Design the top cross member of a frame cassette, which joins two side walls 264 mm apart and carries two folding handles. Measured down from the stacking plane, 18 mm is free before the top frame slot, and nothing may stand above that plane. Each wall offers two M3 screws, 106 mm apart and 6 mm below the plane, reaching 7.2 mm in. The handles are 8 mm thick and 98 mm over their eyes, and fold outward from two parallel 3 mm rods, 40 mm apart about the middle and 107 mm long. An M4 set screw, 2.5 mm long, must close each rod end flush. A lift puts 250 N upward on the rods. The member sees water, isopropanol and 80 °C, and 3,000 are needed a year.

The handles need a recess and the rods need two walls in line, which makes a channel. It is sawn from a 6063 extrusion and milled to 264 mm. The depth adds up to 12 mm: a 3 mm floor, 0.5 mm clearance, the 8 mm handle and 0.5 mm below the stacking plane. That puts the rod axes 4.5 mm below the rim.

The width is the rod plus two set screws, 107 + 5 = 112 mm. Walls of 6 mm leave 100 mm inside for the 98 mm handles, and 1.5 mm of metal at each side of the M3 end threads. Each rod hole is threaded M4 for 3.6 mm from outside; the other 2.4 mm stays a plain 3.3 mm bore that carries the rod. At these holes, bending reaches 125 N × 112 mm / 298 mm³ = 47 MPa, well below yield.

The side walls close the channel's ends, so with a plain floor it holds up to 264 × 100 × 9 mm = 0.24 L of water or isopropanol, and isopropanol left in it gives off flammable vapour at 80 °C. The floor therefore has four 8 mm drain holes, one in each corner, centred 10 mm from the end and 10 mm from the inside of the channel's wall. So near the ends, a lift hardly bends the channel. The film that clings to the floor must still dry off before the cassette is heated.

The part in CadQuery (millimetres):

```python
"""Tray. z = 0 is its underside, and the stacking plane lies at z = 12.

HEIGHT, TRAY_Z and ROD_Z count from the side walls' lower edge.
"""

from math import radians, tan
import cadquery as cq

WIDTH = 288
HEIGHT = 186
PLATE_T = 12
SPAN = WIDTH - 2 * PLATE_T
EDGE_R = 0.5
SCREW_D = 3
SCREW_CORE = 2.5
THREAD_DEPTH, CORE_DEPTH = 8.5, 10
DRILL_POINT = 118
TRAY_W, TRAY_H, TRAY_WALL, TRAY_FLOOR = 112, 12, 6, 3
TRAY_Z = HEIGHT - TRAY_H
TRAY_SCREW_YS = [-(TRAY_W - TRAY_WALL) / 2, (TRAY_W - TRAY_WALL) / 2]
SET_D, SET_CORE = 4, 3.3
SET_THREAD = 3.6
ROD_X = 20
ROD_Z = 181.5
DRAIN_D, DRAIN_INSET = 8, 10  # inset from the end, and from the inside of the wall


def drilled(d, depth):
    """What a drill takes out below z = 0, with its point."""
    point = d / 2 / tan(radians(DRILL_POINT / 2))
    return (
        cq.Workplane("XZ")
        .polyline([(0, 0), (0, -depth - point), (d / 2, -depth), (d / 2, 0)])
        .close()
        .revolve(360, (0, 0), (0, 1))
    )


def end_faces(ys, z):
    """The screws' places on both ends of a cross member."""
    return [
        cq.Location(cq.Plane(origin=(s * SPAN / 2, y, z), xDir=(0, 1, 0), normal=(s, 0, 0)))
        for s in (-1, 1)
        for y in ys
    ]


tray = (
    cq.Workplane("XY")
    .box(SPAN, TRAY_W, TRAY_H, centered=(True, True, False))
    .cut(
        cq.Workplane("XY", origin=(0, 0, TRAY_FLOOR))
        .box(SPAN, TRAY_W - 2 * TRAY_WALL, TRAY_H, centered=(True, True, False))
    )
    .edges("|X")
    .fillet(EDGE_R)
)

core = drilled(SCREW_CORE, CORE_DEPTH)
screw_hole = core.union(cq.Workplane("XY").circle(SCREW_D / 2).extrude(-THREAD_DEPTH))
for place in end_faces(TRAY_SCREW_YS, TRAY_H / 2):
    tray = tray.cut(cq.Workplane(obj=screw_hole.val().moved(place)))

# Rod holes, tapped from outside
rod_points = [(-ROD_X, 0), (ROD_X, 0)]
for s in (-1, 1):
    side = cq.Plane(origin=(0, s * TRAY_W / 2, ROD_Z - TRAY_Z), xDir=(1, 0, 0), normal=(0, s, 0))
    tray = (
        tray.copyWorkplane(cq.Workplane(side))
        .pushPoints(rod_points)
        .hole(SET_CORE, TRAY_WALL)
        .pushPoints(rod_points)
        .hole(SET_D, SET_THREAD)
    )

# Drain holes in the floor's corners
drain_x, drain_y = SPAN / 2 - DRAIN_INSET, TRAY_W / 2 - TRAY_WALL - DRAIN_INSET
tray = (
    tray.copyWorkplane(cq.Workplane("XY", origin=(0, 0, TRAY_FLOOR)))
    .pushPoints([(s * drain_x, t * drain_y) for s in (-1, 1) for t in (-1, 1)])
    .hole(DRAIN_D, TRAY_FLOOR)
)

result = tray
```
